Two hatches in the plastic deck of a floor-cleaning robot let an assembler push in cable plugs, and afterwards each needs a cover that keeps dust off the electronics and can come off for a repair. Each hatch is 21.5 × 16.5 mm with 3 mm corners, surrounded by a flat ledge 2 mm wide and sunk 0.4 mm below the deck; a removable panel lies directly on the deck, so nothing may stand above it. The cover carries no load, sees room temperature and household dust, and 240,000 are needed a year.

A cover with no load and 0.4 mm of height calls for sheet, not a moulding. I use PET with an adhesive back, 0.3 mm thick in all (0.25 mm of film and 0.05 mm of adhesive), kiss-cut on a steel-rule die so that it peels from its liner at the line.

At 0.3 mm it lies 0.1 mm below the deck, and the panel does not rest on it. It is stiff enough to span the hatch without a frame.

The outline is 25.1 × 20.1 mm. That laps the hatch by 1.8 mm along each side for the adhesive and leaves 0.2 mm to the edge of the ledge, enough for placing by hand. The corners are rounded to 5.7 mm, in step with the ledge. The shape is symmetrical, so the same film fits both hatches either way round.

The part in build123d (millimetres):

```python
"""Hatch film."""

from build123d import *

DRAFT = 1.0
HATCH_X, HATCH_Y, HATCH_LAP, FILM_T = (30.5, 52.0), (-65.0, -48.5), 2.0, 0.3  # one hatch's edges from the robot's centre, its ledge's width, and the film's thickness with adhesive


def figure(*corners, r=0):
    """A closed outline through corners (x, y) or (x, y, radius); r rounds those that name no radius."""
    with BuildSketch() as sketch:
        with BuildLine():
            Polyline(*[c[:2] for c in corners], close=True)
        make_face()
        for c in corners:
            if radius := c[2] if len(c) > 2 else r:
                fillet(sketch.vertices().sort_by_distance(c[:2])[0], radius)
    return sketch.face()


def oblong(xs, ys, r=0):
    return figure((xs[0], ys[0]), (xs[1], ys[0]), (xs[1], ys[1]), (xs[0], ys[1]), r=r)


def grown(pair, by):
    return pair[0] - by, pair[1] + by


def drafted(sketch, start, end, draft=DRAFT, on=Plane.XY):
    """The sketch extruded from start to end above the plane, narrowing by the draft on the way."""
    body = Solid.extrude(Pos(0, 0, start) * sketch.face(), (0, 0, end - start))
    if draft:
        sides = [f for f in body.faces() if abs(f.normal_at().Z) < 0.01]
        body = body.draft(sides, Plane((0, 0, start), z_dir=(0, 0, end - start)), draft)
    return on.location * body


def pad(*args, **words):
    add(drafted(*args, **words))


def sided(side, pair):
    return tuple(sorted(side * v for v in pair))


def hatch_plan(side, grow=0):
    return oblong(grown(sided(side, HATCH_X), grow), grown(HATCH_Y, grow), 3 + 1.5 * grow)


with BuildPart() as part:
    pad(hatch_plan(1, HATCH_LAP - 0.2), 0, FILM_T, 0)

result = part.part
```
